A small cord clutch has two parallel plates with a rotor between them. Two of these posts and a third, different one hold the plates apart.
- Gap between the plates' inner faces: 17.2 mm.
- At each post, both plates have a recess 3.5 mm across and 1 mm deep, with a countersunk hole for an M2 x 6 screw from outside. The plates are 2.7 mm thick.
- The posts must locate the plates sideways, since both carry bearings for the same shafts.
- Sideways load about 60 N a post: half of a 355 N cord pull, shared by three.
- Stay within 3.5 mm of the post's own axis; a screw head and the rotor's rim lie just beyond, and the two posts stand 7 mm apart.
- The cover comes off for adjustment. 48 a year.

The shoulders set the gap and the ends set the position. The body is 5 mm in diameter and 17.2 mm between shoulders, with a 3.46 mm spigot at each end. The spigots are 0.9 mm long in 1 mm recesses, so the plates always seat on the shoulders.

At 5 mm, neighbouring posts keep 2 mm between them. With 60 N sideways and both ends held, the bending moment is 60 × 17.2 / 2 = 516 N mm, about 43 MPa in the drilled section, which suits 7075.

Both ends are tapped M2, 6 mm deep. The screws engage about 4 mm, and the drilled holes leave solid metal in the middle. Both ends are alike, so the post cannot be fitted the wrong way round. It is turned on bar of its own diameter, so the outside needs no cutting.

CAD program (OpenSCAD, mm):

```openscad
// Spacer.

$fn = 96;

THREAD_D = 2;
THREAD_PITCH = 0.4;
THREAD_DRILL = 1.6;
SLIP = 0.02;
PLATE_T = 2.7;
COVER_Z = 19.9;
SPACER_D = 5;
SPIGOT_D = 3.5;
SPIGOT_L = 0.9;
SPACER_THREAD = 6;
SPACER_L = COVER_Z - PLATE_T;
eps = 0.01;

// A tapped hole down from z = 0, drilled three pitches deeper.
module blind_thread(d, pitch, drill, depth) {
    floor_z = -depth - 3 * pitch;
    rotate_extrude()
        polygon([
            [0, eps], [d / 2, eps], [d / 2, -depth], [drill / 2, -depth],
            [drill / 2, floor_z], [0, floor_z - drill / 2 / tan(59)]
        ]);
}

module spacer_thread() {
    blind_thread(THREAD_D, THREAD_PITCH, THREAD_DRILL, SPACER_THREAD);
}

module spacer_body() {
    r = SPACER_D / 2;
    spigot = (SPIGOT_D - 2 * SLIP) / 2;
    half = [
        [0, -SPIGOT_L], [spigot - 0.2, -SPIGOT_L],
        [spigot, 0.2 - SPIGOT_L], [spigot, 0], [r, 0]
    ];
    rotate_extrude()
        polygon(concat(
            half,
            [for (i = [len(half) - 1 : -1 : 0]) [half[i][0], SPACER_L - half[i][1]]]
        ));
}

difference() {
    spacer_body();
    translate([0, 0, SPACER_L + SPIGOT_L]) spacer_thread();
    translate([0, 0, -SPIGOT_L]) rotate([180, 0, 0]) spacer_thread();
}
```
